This cover shields the power board at the rear of a spraying drone but leaves the battery free to be lifted out. x is from the centreline, y rearward from the craft's centre, z above the ground.

- Posts with M4 studs have their shoulders at (±143, 165, 702) and (±72, 364, 642).
- The battery passes straight up: x ±122, y 150 to 252. Its ribs reach x ±138 at y 187 to 215, and its plug housing x ±29 back to y 281.
- A 48 mm round arm root leaves rearward on the centreline at z 596.
- Arm nuts under the rear corners reach z 581.5.
- Brackets on the rails reach z 628 at y 114 to 156.
- The tank's back is at y 134. Below z 660 its sides stay within x ±196.
- Folded front arms pass beyond x ±215. A folded rear arm lies forward along the cover's side. Its fluted nut, 63 mm across, spans y 194 to 244 and is centred at x ±222, z 560 at y 218.
- The space inside must breathe.
- Sun and spray; 300 a year.

Because the battery must come out with the cover in place, the cover is a horseshoe round it. I mould it in ASA for the weather, with 2.5 mm walls.

A collar hangs from the roof round the battery's opening and stiffens the cut edge. It leaves about 6 mm beside the pack, 4 mm at the ribs' tips and 3 mm before and behind the ribs, so a pack lowered by hand doesn't catch. The roof falls toward the rear and sheds water there.

The sides reach down to z 583, just above the arm nuts. Further forward the hem steps up to z 636 to pass over the brackets. From y 210 to 250 it runs at z 587, which leaves at least 1.6 mm to the nut of a folded rear arm. At z 583 the nut would reach 1 mm into the edge at x ±202, y 218, unless a flute happened to face it. An arch in the back wall clears the arm root by 1.5 mm. Its sides flare at 3.5°, so the mould halves can shut there.

A hollow fin on the roof has an 8 mm vent drilled in its rear face, above the roof where water runs. Four bosses take M4 inserts.

CAD program (build123d, mm):

```python
"""Rear cover."""

import functools
import math
from build123d import *

X, Y, Z = Vector(1, 0, 0), Vector(0, 1, 0), Vector(0, 0, 1)
SIDES = (1, -1)
CUT = Mode.SUBTRACT
CENTRE_MOTOR = (0, 835, 596)
FRAME_TOP = 630
DECK_T = 2
DECK_TOP = FRAME_TOP + DECK_T
CENTRE_WAIST = 48
COVER_WALL = 2.5
COVER_CORNER, BOSS_ROOT = 1.5, 0.8  # radii in the inside corners of the covers, and at the roots of bosses
SHUT_OFF = 3.5  # the lean of an edge along which the halves of a mould shut on each other
REAR_LOW, REAR_FRONT = 583, 136
REAR_FACETS = [((0, 135, 725), (100, 135, 725), (0, 190, 718)), ((0, 190, 718), (100, 190, 718), (0, 382, 650)), ((202, 140, REAR_LOW), (202, 280, REAR_LOW), (199.5, 280, 684)),
               ((200, 137, 662), (183, 137, 725), (199.5, 285, 680)), ((202, 282, REAR_LOW), (138, 386, REAR_LOW), (135, 382, 650)), ((0, 386, REAR_LOW), (138, 386, REAR_LOW), (135, 382, 650))]
REAR_HEM = [(80, 560), (80, 636), (176, 636), (196, 622), (204, 590), (210, 587), (250, 587), (254, REAR_LOW), (420, REAR_LOW), (420, 560)]  # at 587 it clears the nut of a folded rear arm
REAR_BROW = [(60, 570), (88, 570), (89, 637), (REAR_FRONT, 660), (REAR_FRONT + 4.5, 740), (60, 740)]
REAR_WELL, REAR_WELL_LOW = [(128, 50), (128, 184, 4), (142, 184, 4), (142, 218, 4), (128, 218, 4), (128, 257, 8), (42, 257, 5), (34, 286, 6)], 660
REAR_FIN, REAR_FIN_LOW, REAR_FIN_TOP, REAR_FIN_FOOT, REAR_FIN_LEAN = [(-17, 308, 5), (17, 308, 5), (17, 346, 5), (-17, 346, 5)], 645, 694, 8, 14
REAR_VENT_Z, REAR_VENT_D = 677, 8  # in the back of the fin
REAR_JAMB = [(191, 206), (206, 206), (206, 209.4), (191, 209.4)]  # a return inside each side wall, at the step in the hem
REAR_POSTS = [(143, 165, 70), (72, 364, 10)]


def outline(points, grow=0.0):
    """A face through (u, v) or (u, v, corner radius), with all its sides moved out by grow."""
    spots = [Vector(p[0], p[1]) for p in points]
    hand = math.copysign(1, sum(a.cross(b).Z for a, b in zip(spots, spots[1:] + spots[:1])))
    bends = []
    for k, spot in enumerate(spots):
        a, b = (spot - spots[k - 1]).normalized(), (spots[(k + 1) % len(spots)] - spot).normalized()
        turn = math.atan2(a.cross(b).Z, a.dot(b))
        spot = spot + (a + b).cross(Z) * (hand * grow / (1 + a.dot(b)))
        if len(points[k]) < 3:
            bends.append((spot, None, spot))
            continue
        radius = max(points[k][2] + grow * hand * math.copysign(1, turn), 0.2)
        run = radius * math.tan(abs(turn) / 2)
        bends.append((spot - a * run, spot + (b - a).normalized() * (radius / math.cos(turn / 2) - radius), spot + b * run))
    edges = []
    for (start, middle, end), after in zip(bends, bends[1:] + bends[:1]):
        if middle is not None:
            edges.append(Edge.make_three_point_arc(start, middle, end))
        if (after[0] - end).length > 1e-6:
            edges.append(Edge.make_line(end, after[0]))
    return Face(Wire(edges))


def mirrored(points):
    return [(-p[0], *p[1:]) for p in reversed(points)]


def both(points):
    """The left half of an outline, completed by the right."""
    return [*points, *mirrored(points)]


def tan(degrees):
    return math.tan(math.radians(degrees))


FRONT = Plane((0, 0, 0), x_dir=X, z_dir=-Y)  # u is x, v is z


def pad(shape, low, high, plane=Plane.XY, mode=Mode.ADD):
    """Extrudes a sketch, or an outline given by its corners."""
    extrude(plane.offset(low) * (outline(shape) if isinstance(shape, list) else shape), high - low, dir=plane.z_dir, mode=mode)


def drafted(points, base, tip, degrees, plane=Plane.XY, grow=0.0, mode=Mode.ADD):
    """An outline drawn from base to tip, narrowing by the draft angle."""
    loft([plane.offset(base) * outline(points, grow), plane.offset(tip) * outline(points, grow - abs(tip - base) * tan(degrees))], ruled=True, mode=mode)


def turned(profile, axis=Axis.Z, mode=Mode.ADD):
    """Revolves a profile of (diameter, place along the axis)."""
    plane = Plane(axis.position, x_dir=Y if abs(axis.direction.X) > 0.5 else X, z_dir=(Y if abs(axis.direction.X) > 0.5 else X).cross(axis.direction))
    revolve(plane * outline([(p[0] / 2, *p[1:]) for p in profile]), axis, mode=mode)


def faceted(facets, inside, wall=0.0, open_facets=()):
    """The convex solid behind the facets and their mirror images, less the wall; open facets have none."""
    with BuildPart() as body:
        with Locations(inside):
            Box(900, 900, 600)
        for facet in [*facets, *open_facets]:
            a, b, c = map(Vector, facet)
            out = (b - a).cross(c - a).normalized()
            out *= math.copysign(1, out.dot(a - Vector(inside)))
            a -= out * (wall if facet in facets else -(wall > 0))
            for side in SIDES if abs(out.X) > 1e-6 else (1,):
                split(bisect_by=Plane((side * a.X, a.Y, a.Z), z_dir=(side * out.X, out.Y, out.Z)), keep=Keep.BOTTOM)
    return body.part


def level(z):
    return (0, 0, z), (1, 0, z), (0, 1, z)


def hole(at, along, d, depth, **more):
    """A drilled hole; depth is that of its full diameter."""
    return dict(at=tuple(at), along=tuple(along), d=d, depth=depth, **more)


def drill(holes):
    """Cuts holes with the drill's point; threads are plain, at the major diameter."""
    for h in holes:
        r, deep = h["d"] / 2, h["depth"]
        wide, long = h.get("tap") or h.get("ream"), h.get("tap_depth", deep - 0.5)
        mouth = [(wide / 2, 0), (wide / 2, long), (r, long)] if wide else [(r, 0)]
        if "countersink" in h:
            mouth[:1] = [(h["countersink"] / 2, 0), (mouth[0][0], h["countersink"] / 2 - mouth[0][0])]
        plane = Plane(h["at"], z_dir=h["along"])
        profile = outline([(0, 0), *mouth, (r, deep), (0, deep + (0 if h.get("flat") else r / tan(59)))])
        revolve(Plane(plane.origin, x_dir=plane.x_dir, z_dir=-plane.y_dir) * profile, Axis(plane.origin, plane.z_dir), mode=CUT)


def bosses(cover, posts, clip):
    """Bosses from a cover's roof down to its standoffs, each cored for an M4 insert."""
    for x, y, length in posts:
        for s in SIDES:
            at = Vector(s * x, y, DECK_TOP + length)
            boss = Solid.make_cone(4.5, 5.2, 40, Plane(at)) & clip
            add(boss)
            fillet(cover.edges(Select.NEW), BOSS_ROOT)
            deep = max(boss.center().Z - at.Z, 5.5) * 2 - 4
            turned([(0, at.Z), (5, at.Z), (5, at.Z + 6), (4.6, at.Z + deep), (0, at.Z + deep)], Axis((at.X, at.Y, 0), Z), CUT)


ARM_GAP = CENTRE_WAIST / 2 + 1.5


def arm_arch(low):
    top = CENTRE_MOTOR[2] + ARM_GAP
    return both([(ARM_GAP + (top - low) * tan(SHUT_OFF), low), (ARM_GAP, top, ARM_GAP - 1)])


@functools.cache
def rear_cover_body(wall=0.0):
    return faceted(REAR_FACETS, (0, 260, 640), wall, (level(REAR_LOW - 8), ((0, 70, 0), (1, 70, 0), (0, 70, 1))))


@functools.cache
def rear_cover_outside():
    """The cover as a block, with what is cut from above."""
    with BuildPart() as cover:
        add(rear_cover_body())
        drafted(REAR_FIN, REAR_FIN_LOW, REAR_FIN_TOP, REAR_FIN_LEAN, grow=REAR_FIN_FOOT)
        fillet(cover.edges(Select.NEW), BOSS_ROOT)
        drafted(both(REAR_WELL), 730, REAR_WELL_LOW, 1, grow=1, mode=CUT)
        pad(REAR_BROW, -250, 250, Plane.YZ, CUT)
    return cover.part


REAR_COVER_HOLES = [hole((0, REAR_FIN[-1][1] + 2, REAR_VENT_Z), -Y, REAR_VENT_D, 7)]


@functools.cache
def rear_cover_moulding():
    with BuildPart() as fin:
        drafted([(x, y, r + 2 * COVER_CORNER) for x, y, r in REAR_FIN], REAR_FIN_LOW, REAR_FIN_TOP - COVER_WALL, REAR_FIN_LEAN, grow=REAR_FIN_FOOT - COVER_WALL)
        fillet(fin.edges().group_by(Axis.Z)[-1], COVER_CORNER)
    with BuildPart() as room:  # drawn small by the corners' radius, and grown again with round edges
        add(rear_cover_body(COVER_WALL + COVER_CORNER))
        drafted(both(REAR_WELL), 731, REAR_WELL_LOW, 1, grow=1 + COVER_WALL + COVER_CORNER, mode=CUT)
        for flip in (list, mirrored):
            drafted(flip(REAR_JAMB), 715, REAR_LOW - 10, 0.5, grow=COVER_CORNER, mode=CUT)
        offset(amount=COVER_CORNER)
        add(fin.part)
    with BuildPart() as cover:
        add(rear_cover_outside())
        add(room.part, mode=CUT)
        pad(REAR_HEM, -250, 250, Plane.YZ, CUT)
        pad(arm_arch(REAR_LOW - 10), -420, -360, FRONT, CUT)
        bosses(cover, REAR_POSTS, rear_cover_body(COVER_WALL / 2))
    return cover.part


with BuildPart() as cover:
    add(rear_cover_moulding())
    drill(REAR_COVER_HOLES)

result = cover.part
```
